This closes a two-thumb hand control from below and carries its two thumbstick boards, whose solder tails need room underneath; 50 a year, handled by pupils. Datum is the middle of the housing's lower rim, x along it and z up: the housing measures 106 × 38 mm outside with 11 mm corners, 1.6 mm walls and a 0.6 mm chamfer on the rim's outer edge, and narrows to 19 mm at the waist between x = ±6, flaring to full width at ±15.3 with 9 mm rounds. The boards' undersides lie at z = 3.8 and their tops at 5.4, tapping screws of 2.2 × 9.5 mm with heads 4.2 × 1.8 mm go up at x = ±21.7 and ±41.7, y = ±13, and must not scratch the table, and the wall at y = −19 has two notches, 13.4 mm wide at x = ±31.7, open from the rim to z = 9, of which the part above the boards is for plugs.

The bottom lies flush inside the housing, so its outline is the inner wall's, 0.3 mm smaller all round. A 1.6 mm PLA plate is enough, as the boards rest on posts directly over the screws and not on the plate.

The eight posts rise to 3.8 mm and leave 2.2 mm under the boards for solder tails. They are 7 mm wide, because each holds a counterbore 4.5 mm wide and 2.2 mm deep. The 1.8 mm screw heads disappear in it, with 1.6 mm of post left above to clamp on. 

Two tongues, 13.1 mm wide, fill the housing's notches up to the boards' tops. They end flush with the outer wall and leave only the plugs' openings above. Only at the rim's chamfer do their square lower edges stand out, by up to 0.6 mm.

It is filament-printed with its underside on the bed, posts and tongues upright. The counterbores open on the bed side. Their roofs are ledges 1 mm wide round the screw holes, whose first loops have nothing to bridge to and may sag; the counterbores are 0.4 mm deeper than the heads, which leaves room for that, and loose strands are trimmed off.

The model, in CadQuery:

```python
"""Controller bottom."""

import math

import cadquery as cq

FIT = 0.15  # gap on each side of a tongue; twice as much round the plate
EDGE = 0.3  # chamfer round the plate's upper edge
PCB_T = 1.6
PAD_L = 106
PAD_W = 38
PAD_R = 11
PAD_WALL = 1.6
WAIST_W, WAIST_X, WAIST_R, WAIST_FLARE = 19, (6, 15.3), 9, 9
STICK_X = 31.7
PLUG_SLOT = (13.4, 3.6)
STICK_HOLES = (20, 26)
STICK_Z = 3.8
POST_D = 5
STICK_SCREWS = [(s * STICK_X + a * STICK_HOLES[0] / 2, b * STICK_HOLES[1] / 2) for s in (1, -1) for a in (1, -1) for b in (1, -1)]
PAD_SCREW_SEAT = 2.2


def mirrored(half):
    """The corners of an outline that is symmetric about x."""
    return [*half, *[(x, -y) for x, y in reversed(half)]]


def block(x, y, z, length, width, height):
    return cq.Workplane("XY").box(length, width, height, centered=(True, True, False)).translate((x, y, z))


def pad_plate(inset, height):
    """A plate with the pad's outline, drawn in by inset all round."""
    slope = math.atan2((PAD_W - WAIST_W) / 2, WAIST_X[1] - WAIST_X[0])
    shift = inset * math.tan(slope / 2)
    lobe = [
        (WAIST_X[0] + shift, WAIST_W / 2 - inset, WAIST_R + inset),
        (WAIST_X[1] + shift, PAD_W / 2 - inset, WAIST_FLARE - inset),
        (PAD_L / 2 - inset, PAD_W / 2 - inset, PAD_R - inset),
    ]
    half = [*[(-x, y) for x, y, _ in reversed(lobe)], *[(x, y) for x, y, _ in lobe]]
    plate = cq.Workplane("XY").polyline(mirrored(half)).close().extrude(height)
    for x, _, radius in lobe:
        plate = plate.edges("|Z").filter(lambda e: abs(abs(e.Center().x) - x) < 1e-3).fillet(radius)
    return plate


# lies flush inside the shell, its posts under the stick boards
bottom = pad_plate(PAD_WALL + 2 * FIT, PAD_WALL).faces(">Z").edges().chamfer(EDGE)
bottom = bottom.union(cq.Workplane("XY").pushPoints(STICK_SCREWS).circle(POST_D / 2 + 1).extrude(STICK_Z))
for s in (1, -1):  # tongues that shut the shell's notches up to the boards' top
    bottom = bottom.union(block(s * STICK_X, (PAD_WALL - PAD_W) / 2, 0, PLUG_SLOT[0] - 2 * FIT, PAD_WALL, STICK_Z + PCB_T))
    bottom = bottom.union(block(s * STICK_X, PAD_WALL - PAD_W / 2, 0, PLUG_SLOT[0] - 2 * FIT, 2 * PAD_WALL, PAD_WALL))

underside = cq.Workplane(cq.Plane(origin=(0, 0, 0), xDir=(1, 0, 0), normal=(0, 0, -1)))
bottom = bottom.copyWorkplane(underside).pushPoints(STICK_SCREWS).cboreHole(2 * 1.25, 2 * 2.25, PAD_SCREW_SEAT)

result = bottom
```
